Standing in the middle of a chest, this upright carries three drawers on each face and guides the bars that let only one drawer open. From its front edge at mid-height (x up, y to the rear), it reaches x = ±313 and y = 433; 8 mm dowels enter its ends by 18 mm at y = 37, 133, 261 and 357, and 8 × 50 dowels cross it at x = ±111, y = 30 and 50, and at x = 0 and ±222, y = 422; slides at x = 0 and ±222 take 13 mm Euro screws at y = 37, 197 and 357 on the right, and 69, 229 and 389 on the left. Five bars, 15 × 6 mm, stand end to end at y = 14 from x = −272 to 283, each with 6 mm pins 8 mm from its ends that show on both faces, rise 9 mm and take 135 N forwards; 300 a year, indoors.

Both faces are working faces, so the board is routed from each side and then bored in its ends. It is 18 mm oak-veneered MDF, 626 × 429 mm, which leaves 2 mm at front and rear for oak edges.

The slide pilots are 13 mm deep. Opposite each other they would meet inside the board; the 32 mm stagger keeps them apart. The crossing dowels get 13 mm from each face, which makes one through hole.

The bars run in a groove 15.6 × 6.6 mm in the right face, with 0.6 mm of play and 11.4 mm of board behind. Where two bars meet, a through slot 31 × 7 mm takes both pins: 10 mm between them, two diameters of 6 and 9 of travel. The slot's ends stop the pins, so the bars need no other stop.

The model, in FreeCAD:

```python
"""Divider."""

import FreeCAD as App
import Part
from FreeCAD import Vector

depth = 460
board = 18  # MDF, bought veneered in oak on both faces
band = 2  # solid oak on its edges; the boards are cut that much smaller
rear_step = 3  # top and bottom stand this far past the uprights
gap = 4  # between fronts, and between the halves of a pull
front_h, front_t = 218, 22
shut_gap = 2  # behind a shut front
pitch = front_h + gap
case_h = 3 * front_h + 2 * gap
case_y = front_t + shut_gap
deck_d = depth - case_y
upright_h, upright_d = case_h - 2 * board, deck_d - rear_step
rows = (pitch, 0, -pitch)  # middles of the drawers, from the middle of the case
back_t = 22  # the backs' 16 kg balance an open drawer with a child of 27 kg on it
back_y = upright_d - back_t / 2
rail_w = 60
dowel_hole = 8
dowel_l = 30
dowel_in_face = 12
face_bore, end_bore = dowel_in_face + 1, dowel_l - dowel_in_face + 2
dowel_ys = (37, 133, 261, 357)
rail_zs, rail_dowels = (pitch / 2, -pitch / 2), (0, 20)  # both dowels lie behind the interlock
rail_holes = [(z, rail_w / 2 + y) for z in rail_zs for y in rail_dowels] + [(z, back_y) for z in rows]  # height, depth
slide_ys = {-1: (37, 197, 357), 1: (69, 229, 389)}  # staggered in the two faces of the divider
system_hole = 5
slide_pilot = 13
lock_y, lock_pitch, lock_lift = 14, pitch / 2, 8
lock_w = 15
lock_t = 6
lock_groove_w, lock_groove_d = lock_w + 0.6, lock_t + 0.6
pin_d = 6
pin_gap = 10
pin_play = 2
lock_travel = lock_lift + 1
pin_slot_l, pin_slot_w = pin_gap + 2 * pin_d + lock_travel, pin_d + 1
cam_back = 24
cam_low = -53  # its underside on a right drawer; on a left one it lies a bar higher
cam_places = {-1: (-cam_back, cam_low + lock_pitch), 1: (cam_back, cam_low)}  # on a drawer side, by column
lock_joints = [row + y - pin_play + pin_gap / 2 for row in rows for x, y in cam_places.values()]  # heights at which the bars part, from the top
lock_slots = [(z + lock_travel / 2, lock_y) for z in lock_joints]


def face_holes(points, diameter, bore, face):
    """Blind holes of one face, as solids."""
    z = board / 2 - bore if face == 1 else -board / 2
    return [Part.makeCylinder(diameter / 2, bore, Vector(x, y, z)) for x, y in points]


def upright(*faces):
    """X up, Y to the rear. Faces that look into an opening: 1 is the left one, -1 the right."""
    part = Part.makeBox(upright_h, upright_d - 2 * band, board, Vector(-upright_h / 2, band, -board / 2))
    for face in faces:
        slide_holes = [(x, y) for x in rows for y in slide_ys[face]]
        part = part.cut(face_holes(slide_holes, system_hole, slide_pilot, face))
        part = part.cut(face_holes(rail_holes, dowel_hole, face_bore, face))
    for end in (-1, 1):
        part = part.cut([
            Part.makeCylinder(dowel_hole / 2, end_bore, Vector(end * upright_h / 2, y, 0), Vector(-end, 0, 0))
            for y in dowel_ys
        ])
    return part


def pin_slot(x, y):
    """Slot along X, through the board."""
    r = pin_slot_w / 2
    a = pin_slot_l / 2 - r
    z = -board / 2
    p1, p2 = Vector(x - a, y - r, z), Vector(x + a, y - r, z)
    p3, p4 = Vector(x + a, y + r, z), Vector(x - a, y + r, z)
    wire = Part.Wire([
        Part.LineSegment(p1, p2).toShape(),
        Part.Arc(p2, Vector(x + a + r, y, z), p3).toShape(),
        Part.LineSegment(p3, p4).toShape(),
        Part.Arc(p4, Vector(x - a - r, y, z), p1).toShape(),
    ])
    return Part.Face(wire).extrude(Vector(0, 0, board))


groove = Part.makeBox(
    upright_h,
    lock_groove_w,
    2 * lock_groove_d,
    Vector(-upright_h / 2, lock_y - lock_groove_w / 2, -board / 2 - lock_groove_d),
)
slots = [pin_slot(x, y) for x, y in lock_slots]

result = upright(1, -1).cut(groove).cut(slots)
Part.show(result)
```
